The magnet body of a spring-applied holding brake: its coil pulls an armature off a friction disc. Datum: the pole face, depth rearward.

- Armature: 104 mm across, bore 40, 4.8 mm thick, 0.2 mm ahead of the datum.
- Six springs, 6.5 mm across, on a 96 mm circle from 15 degrees. They push 90 N each at 18 mm length, brake closed.
- Coil on a bobbin 58.3 × 84 × 20 mm, potted in place; 423 ampere-turns when hot. Two leads leave outward at 90 degrees.
- Three M4 screws on a 97 mm circle, from 45 degrees, enter by 6.7 mm.
- Housing: 106 mm bore, with a seat at depth 27. Four M4 screws on a 36 mm radius, from 0 degrees, enter by 5 mm from behind.
- A shaft of up to 28 mm passes through, with a hub nose of 38 mm ahead. The hub's circlip sweeps 37.8 mm and reaches 0.5 mm into the bore.
- Must beat the springs; hot to 120 °C. 6,000 a year.

It has to carry flux, so it is low-carbon steel, S235, turned from bar and zinc plated. The slot, pockets and threads are milled.

The coil groove runs from 58 to 86 mm and is 21 mm deep. It leaves an inner pole of 1,385 mm² down to the 40 mm bore, and an outer pole that covers the armature's rim. The floor is 6 mm thick: π × 58 × 6 = 1,090 mm², more than the armature's 875. The armature therefore saturates first, at about 1.4 mWb. That pulls with some 900 N, against 540 N of springs.

Spring pockets are 7 mm wide and 17.8 deep, which gives the 18 mm length across the gap. They and the blind M4 threads share the 9.9 mm outer wall. The rear screws enter the floor and end 1 mm short of the bobbin.

The lead slot, 5 × 8 mm, is open to the pole face, so the coil drops in with its leads attached. At 105.8 mm the outside slips into its bore.

The model, in build123d:

```python
"""Brake body."""

from math import cos, radians, sin, tan
from build123d import *

CHAMFER = 0.5
M3, M4, M6 = 3, 4, 6
PITCH = {M3: 0.5, M4: 0.7, M6: 1}
BRAKE_D, BRAKE_L, BRAKE_BORE, BRAKE_GAP, BRAKE_PLAY = 106, 27, 40, 0.2, 0.2
COIL_GROOVE = (58, 86, 21)
COIL_SLOT = (5, 8)
SPRINGS = 6
SPRING_PCD = 96
SPRING_FITTED = 18
SPRING_POCKET_D = 7
SPRING_FIRST = 15
SPACER_FIRST = 45
SPACERS = 3
BRAKE_PCD = 97
BRAKE_TAP = 8.5


def polar(r, angle):
    return r * cos(radians(angle)), r * sin(radians(angle))


def turned(point, angle):
    c, s = polar(1, angle)
    return point[0] * c - point[1] * s, point[0] * s + point[1] * c


def pinwheel(point):
    return [turned(point, angle) for angle in range(0, 360, 90)]


def both_sides(half):
    return half + [(u, -v, *radius) for u, v, *radius in reversed(half)]


def level(z):
    return Plane.XY.offset(z)


def figure(points, plane=Plane.XY):
    """A polygon through (u, v) or (u, v, corner radius)."""
    bends = []
    for before, corner, after in zip([points[-1], *points], points, [*points[1:], points[0]]):
        at = Vector(corner[:2])
        back, on = (Vector(before[:2]) - at).normalized(), (Vector(after[:2]) - at).normalized()
        half, radius = radians(back.get_angle(on)) / 2, sum(corner[2:])
        bends.append([at + back * (radius / tan(half)), at + (back + on).normalized() * (radius / sin(half) - radius), at + on * (radius / tan(half))] if radius else [at])
    edges = [Edge.make_three_point_arc(*bend) for bend in bends if len(bend) == 3]
    edges += [Edge.make_line(one[-1], other[0]) for one, other in zip(bends, [*bends[1:], bends[0]]) if (one[-1] - other[0]).length > 1e-6]
    face = Face(Wire.combine(edges)[0])
    return plane * (face if face.normal_at().Z > 0 else -face)


def section(points):
    """Half a round piece's section, through (diameter, z) or (diameter, z, corner radius)."""
    return figure([(p[0] / 2, *p[1:]) for p in points], Plane.XZ)


def band(inner, outer, start, end):
    return section([(inner, start), (outer, start), (outer, end), (inner, end)])


def bores(places, diameter, plane=Plane.XY):
    with BuildSketch(plane) as sketch:
        with Locations(*places):
            Circle(diameter / 2)
    return sketch.sketch


def tap_drill_depth(size, depth):
    """To the drill's point, under a blind thread."""
    return depth + 2 * PITCH[size] + 0.3 * (size - PITCH[size])


def blind_tap(size, depth):
    """A blind tapped hole down from the origin, with its deeper tap drill."""
    core = size - PITCH[size]
    with BuildPart() as hole:
        revolve(section([(0, 0), (size, 0), (size, -depth), (core, -depth), (core, -depth - 2 * PITCH[size]), (0, -tap_drill_depth(size, depth))]))
    return hole.part


BRAKE_MOUNTS = pinwheel((sum(COIL_GROOVE[:2]) / 4, 0))
SPRING_PLACES = [polar(SPRING_PCD / 2, SPRING_FIRST + k * 360 / SPRINGS) for k in range(SPRINGS)]
SPACER_ANGLES = [SPACER_FIRST + k * 360 / SPACERS for k in range(SPACERS)]
SPACER_PLACES = [polar(BRAKE_PCD / 2, angle) for angle in SPACER_ANGLES]


def coil_slot(top, reach):
    width, depth = COIL_SLOT
    with BuildPart() as slot:
        extrude(figure(both_sides([(COIL_GROOVE[1] / 2 - 1, width / 2), (reach, width / 2)]), level(top).rotated((0, 0, 90))), amount=depth - top)
    return slot.part


d = BRAKE_D - BRAKE_PLAY
with BuildPart() as body:
    revolve(section([(BRAKE_BORE, 0), (d - 1, 0), (d, CHAMFER), (d, BRAKE_L - CHAMFER), (d - 1, BRAKE_L), (BRAKE_BORE, BRAKE_L)]))
    revolve(band(*COIL_GROOVE[:2], 0, COIL_GROOVE[2]), mode=Mode.SUBTRACT)
    extrude(bores(SPRING_PLACES, SPRING_POCKET_D), amount=SPRING_FITTED - BRAKE_GAP, mode=Mode.SUBTRACT)
    add(coil_slot(0, BRAKE_D / 2), mode=Mode.SUBTRACT)
    extrude(bores(BRAKE_MOUNTS, M4, level(COIL_GROOVE[2])), amount=BRAKE_L, mode=Mode.SUBTRACT)
    with Locations(*[Location((x, y, 0), (180, 0, 0)) for x, y in SPACER_PLACES]):
        add(blind_tap(M4, BRAKE_TAP), mode=Mode.SUBTRACT)

result = body.part
```
